- Two of these guide a vertical suction tube, 50.8 mm in diameter, turning at 1 rpm. Their middles are 204 mm apart.
- Each presses into an aluminium housing bored 57.0 mm. One housing is 15 mm deep. In the other an O-ring's room begins 17 mm in, and the bush must close it off.
- A collar of 64 mm diameter turns with the tube. Its thrust face runs 3 to 3.5 mm off the housing, and the bush carries it.
- Side load up to 1,430 N, from the belt and a knock at the tube's far end; thrust about 60 N.
- That end hangs 2.08 m below and may wander 5 mm.
- Plastic dust about, and no oil near the pellets.
- 300 a year.

Running dry beside pellets rules out oiled bronze, and 1 rpm is only 2.7 mm/s at the tube's surface. Acetal suits both. The bore bears on 18.5 mm of length, so the mean pressure at full load is 1,430 / (50.8 x 18.5) = 1.5 MPa, which is low for acetal.

I turn it from hollow bar, seat and bore in one chucking, so they run true to each other. The outside is 57.1 mm, a 0.1 mm press. The bore is turned to 51.2 mm and closes to about 51.1, which leaves 0.3 mm of play. Over 204 mm that lets the far end wander 0.3 x 2,080 / 204 = 3 mm.

The body is 17 mm long, to reach the O-ring's room. A flange of 64 x 3 mm meets the collar and carries the thrust. Chamfers lead the bush into its housing and the tube into the bush.

CAD program (FreeCAD, mm):

```python
"""Tube bush."""

import FreeCAD as App
import Part
from FreeCAD import Vector

LEAD_IN = 0.5
BUSH_SEAT, BUSH_GRIP, BUSH_L, BUSH_FLANGE_D, BUSH_FLANGE_T = 57, 0.1, 17, 64, 3
BUSH_BORE = 51.2  # closes by BUSH_GRIP when pressed in


def turned_section(*corners):
    """The half section of a turned piece from corners (diameter, z); a corner (diameter, z, c) is chamfered."""
    points = [Vector(c[0] / 2, 0, c[1]) for c in corners]
    edge = []
    for k, (p, c) in enumerate(zip(points, corners)):
        beside = (points[k - 1], points[(k + 1) % len(points)])
        edge += [p + (q - p).normalize() * c[2] for q in beside] if len(c) == 3 else [p]
    return Part.Face(Part.makePolygon(edge + edge[:1]))


outside, top = BUSH_SEAT + BUSH_GRIP, BUSH_FLANGE_T
section = turned_section(
    (BUSH_BORE, -BUSH_L, LEAD_IN),
    (outside, -BUSH_L, LEAD_IN),
    (outside, 0),
    (BUSH_FLANGE_D, 0),
    (BUSH_FLANGE_D, top, LEAD_IN),
    (BUSH_BORE, top, 1),
)
bush = section.revolve(Vector(0, 0, 0), Vector(0, 0, 1), 360)

result = bush
Part.show(result)
```
